Part: a textured plate for each side of the head box on a 1/32 ejection seat model. Two a seat, 800 a year, the same part for both sides.

The plate is glued on a flat cheek. From the plate's centre the cheek runs 4.3 mm forward and 4.0 mm rearward at that height, and its top edge is 1.6 mm above. The cheek's edges are rounded by 0.2 mm, within this outline. The lower front edge starts at that forward point and slopes down and rearward at 39°. The plate's long axis rises 6° toward the rear. It should fill most of the cheek's length as a narrow band and stay within the outline.

Show two openings in the middle, with a woven texture on either side. Our shop can make slots from 0.3 mm, bars from 0.25 mm, and surface lines 0.3 mm wide. Thickness up to 0.2 mm. It bears no load except brushing.

As a narrow band on a flat cheek, the plate is cut from 0.15 mm brass foil by laser and needs no bending. It is 6.6 x 1.2 mm.

The tight spot is the lower front corner, where the cheek's edge slopes away. A square corner would stick out by about 0.05 mm; a 0.3 mm radius brings it just inside, by 0.07 mm. There it still stands about 0.13 mm over the cheek's rounded edge, with a gap of up to 0.05 mm beneath for the glue to fill. The other corners get the same radius, so the plate fits either side of the seat.

In the middle are two through slots, 0.7 x 0.3 mm, with 0.25 mm of metal above and below and 0.3 mm between them. On each side of them, three marks are engraved at 60° to the long axis, 0.8 mm long and 0.04 mm deep, to suggest a weave. Both fields stay clear of the slots and the ends.

The part in CadQuery (millimetres):

```python
"""Side plate."""

import cadquery as cq

FOIL = 0.15  # cut by laser, not etched
ETCH_W, ETCH_DEPTH = 0.3, 0.04  # relief engraved by laser, not half etched
SLOT_W = 0.3
BAR = 0.25
STITCH_PITCH = 0.6
SIDE_PLATE_L = 6.6
SIDE_PLATE_W = 1.2
WEAVE_L, WEAVE_PITCH, WEAVE_TURN = 0.8, 0.6, 60  # texture of the plates, in two fields on each
SIDE_FIELDS = 4
SIDE_WEAVES = 3

weaves = [
    (field * SIDE_FIELDS / 2 + (i - (SIDE_WEAVES - 1) / 2) * WEAVE_PITCH, 0)
    for field in (-1, 1)
    for i in range(SIDE_WEAVES)
]

result = (
    cq.Workplane("XY")
    .box(SIDE_PLATE_L, SIDE_PLATE_W, FOIL, centered=(True, True, False))
    .edges("|Z")
    .fillet(0.3)
    .faces(">Z")
    .workplane(origin=(0, 0, FOIL))
    .pushPoints([(-STITCH_PITCH / 2, 0), (STITCH_PITCH / 2, 0)])
    .slot2D(SIDE_PLATE_W - 2 * BAR, SLOT_W, 90)
    .cutThruAll()
    .faces(">Z")
    .workplane(origin=(0, 0, FOIL))
    .pushPoints(weaves)
    .slot2D(WEAVE_L, ETCH_W, WEAVE_TURN)
    .cutBlind(-ETCH_DEPTH)
)
```
